- One of two equal fingers that carry a 0.45 kg fixture block to a polishing wheel; 1,600 a year.
- Datum: the gripper's mounting face on the jaw's centre line; y toward the block, x across.
- The jaw has M4 threads at y 18 and 29. A 14 mm spacer lies between jaw and finger. Each jaw opens 5 mm from its grip on the block.
- The gripper's body ends at y 12 and must not be touched.
- The block's seat is 38 wide and runs from y 37 to y 51. It has two 3.1 mm holes, 4 deep, at (±15, 44).
- Closing force 42 N, 50 at most. The block must not slip or turn, even if the air pressure drops a little.
- Nothing may stand out behind the finger by more than 15 mm from its gripping face.
- Polishing dust, dry.

Friction from 42 N would hold the block, but could let it creep. So two 3 mm dowel pins in the gripping face enter the block's holes and key it. Their holes are reamed 5.2 deep; an 8 mm pin, pressed in 5 mm, stands out 3 mm, short of the 4 mm hole's end.

The finger is milled from 12 mm 6061 plate. It starts at y 12.5, just clear of the gripper, 16 mm wide, and widens to 37 at the seat. That leaves 0.5 mm each side in the 38 mm seat. It ends at y 50, 1 mm short of the seat's end, so that it bears on its face and not on its tip.

The two M4 heads are sunk 4.5 mm, so nothing stands out behind. A 24 mm wide arch is cut into the tip between the pins. The force acts only some 15 mm beyond the outer screw, so a 12 mm plate barely bends.

The part in CadQuery (millimetres):

```python
"""Gripper finger. z runs outward from the jaw's face; the gripping face is z = 14, on the spacer, and looks toward -z."""

import math
import cadquery as cq

CLEAR = {2.5: 2.9, 3: 3.4, 4: 4.5, 5: 5.5, 6: 6.6, 8: 9}
POINT = math.tan(math.radians(20))  # of a 140 degree drill

GRIPPER_T = 12
SPACER_T = 14
CLAW_T = 12
CLAW_ROOT, CLAW_KNEE, CLAW_TIP, CLAW_ROOT_HALF, CLAW_HALF, ARCH_R = GRIPPER_T + 0.5, 38, 50, 8, 18.5, 12
CLAW_SCREWS, CLAW_SCREW_SEAT = [(0, 18), (0, 29)], SPACER_T + CLAW_T - 4.5
CLAW_PINS = [(15, 44), (-15, 44)]
CLAW_PIN_D = 3
CLAW_PIN_DEPTH = 5
CLAW_OUTLINE = [
    (CLAW_ROOT_HALF, CLAW_ROOT), (CLAW_HALF, CLAW_KNEE), (CLAW_HALF, CLAW_TIP),
    (-CLAW_HALF, CLAW_TIP), (-CLAW_HALF, CLAW_KNEE), (-CLAW_ROOT_HALF, CLAW_ROOT),
]

piece = (
    cq.Workplane("XY", origin=(0, 0, SPACER_T))
    .polyline(CLAW_OUTLINE).close()
    .extrude(CLAW_T)
    .edges("|Z").edges("not >Y").fillet(2)
    .edges("|Z").edges(">Y").fillet(1)
)

# arch
arch = (
    cq.Workplane("XY", origin=(0, CLAW_TIP + 1.5, SPACER_T - 1))
    .slot2D(5 + 2 * ARCH_R, 2 * ARCH_R, 90)
    .extrude(CLAW_T + 2)
)
piece = piece.cut(arch)

# screws and their heads
piece = (
    piece.faces(">Z").workplane(origin=(0, 0, SPACER_T + CLAW_T))
    .pushPoints(CLAW_SCREWS)
    .cboreHole(CLEAR[4], 8, SPACER_T + CLAW_T - CLAW_SCREW_SEAT)
)

# pins: reamed from the gripping face, over a deeper pilot hole
ream_r, ream_depth = CLAW_PIN_D / 2, CLAW_PIN_DEPTH + 0.2
pilot_r, pilot_depth = (CLAW_PIN_D - 0.2) / 2, ream_depth + 1
pin = (
    cq.Workplane("XZ")
    .polyline([
        (0, 0), (ream_r, 0), (ream_r, ream_depth), (pilot_r, ream_depth),
        (pilot_r, pilot_depth), (0, pilot_depth + POINT * pilot_r),
    ])
    .close()
    .revolve(360, (0, 0), (0, 1))
)
for x, y in CLAW_PINS:
    piece = piece.cut(pin.translate((x, y, SPACER_T)))

result = piece
```
